Four glass bottles stand in a row on a bottling machine's deck. Behind them this part stops a bottle that is pushed too far back.

1. Datum: deck top z = 0, bottle centres on y = 0, deck middle x = 0; y runs rearward.
2. The bottles stand at x = ±75 and ±225, are up to 110 mm across and weigh up to 3 kg.
3. The 2 mm deck is 600 mm wide and has 5.5 mm holes at those same x positions, at y = 79. Screws come from below.
4. Rubber pads end at y = 62, and a steel column foot begins at y = 90.
5. It must not chip glass, and it is wiped down daily with water, wine and oil about.
6. 300 a year.

Glass hits this part, so it should be softer than glass and take up no water. HDPE does both, and it comes as square bar that only needs sawing, drilling and tapping.

The bar is 20 x 20 mm and runs the deck's full 600 mm, so it backs all four places. Centred on the holes at y = 79, it fills y = 69 to 89. That clears the pads by 7 mm and the column's foot by 1 mm, while the largest bottle normally stands 14 mm in front.

Four M5 threads, 12 mm deep, enter from below. An M5 x 12 screw through the 2 mm deck engages 10 mm, two diameters, which suits a soft plastic. The drill stops about 4 mm short of the top, so that face stays closed and easy to wipe.

The part in CadQuery (millimetres):

```python
"""Stop bar. Here y = 0 is the bar's own middle, which sits at y = 79 on the deck; x and z are the deck's."""

import math
import cadquery as cq

DECK_W = 600
HEADS, PITCH = 4, 150
HEAD_X = [PITCH * (i - (HEADS - 1) / 2) for i in range(HEADS)]
BAR_SIZE = 20
BAR_TAP = 12
G18 = 9.73
G18_PITCH = 0.907
PITCHES = {4: 0.7, 5: 0.8, 6: 1, 8: 1.25, 10: 1.5, 12: 1, 15: 1, 20: 1, G18: G18_PITCH}


def tan(angle):
    return math.tan(math.radians(angle))


def core_size(d):
    """The tap drill."""
    return round((d - PITCHES[d]) * 20) / 20


def tapped(d, depth):
    """The room of a tapped blind hole, down from the origin."""
    core_r = core_size(d) / 2
    core_depth = depth + 3 * PITCHES[d]
    return (
        cq.Workplane("XZ")
        .polyline([
            (0, 2),
            (d / 2, 2),
            (d / 2, -depth),
            (core_r, -depth),
            (core_r, -core_depth),
            (0, -core_depth - core_r / tan(59)),
        ])
        .close()
        .revolve(360, (0, 0), (0, 1))
    )


bar = cq.Workplane("XY").box(DECK_W, BAR_SIZE, BAR_SIZE, centered=(True, True, False))
hole = tapped(5, BAR_TAP).rotate((0, 0, 0), (1, 0, 0), 180)
for x in HEAD_X:
    bar = bar.cut(hole.translate((x, 0, 0)))

result = bar
```
